A metal strap crosses a tray of five AA cells that hangs upside down under a small robot. The cells vary a little in diameter and rattle as it drives. This part fills the space between strap and cells and keeps a light pressure on each cell.

- Gap from strap to the cells' crests: 3.2 mm.
- Cells: 14.3 mm diameter, side by side at 14.6 mm pitch, so the outer crests lie 29.2 mm each side of the middle one.
- Tray: 73.6 mm wide inside; its walls are cut away over the middle 29 mm of the cells' length.
- Strap: flat, 25 mm wide; the part stays on it when the cells are changed.
- Two in each robot, 20 a year.

Foam suits this because it presses on every cell even when one is slightly thinner. A sheet 5 mm thick is squeezed to 3.2 mm at the crests, so 1.8 mm of travel takes up the differences.

The pad is 70 mm long. It reaches 35 mm each side of the middle, past the outer crests at 29.2 mm, and still fits between the tray's walls. At 20 mm wide it stays 2.5 mm inside each edge of the strap, where it is glued. The corners have a 3 mm radius, so they don't peel as readily as square ones. It is a flat outline cut from sheet and needs no tool of its own.

The part in CadQuery (millimetres):

```python
"""Strap pad."""

import cadquery as cq

SHEET_CORNER = 3
STRAP_PAD = (20, 70, 5)

result = (
    cq.Workplane("XY")
    .box(*STRAP_PAD, centered=(True, True, False))
    .edges("|Z")
    .fillet(SHEET_CORNER)
)
```
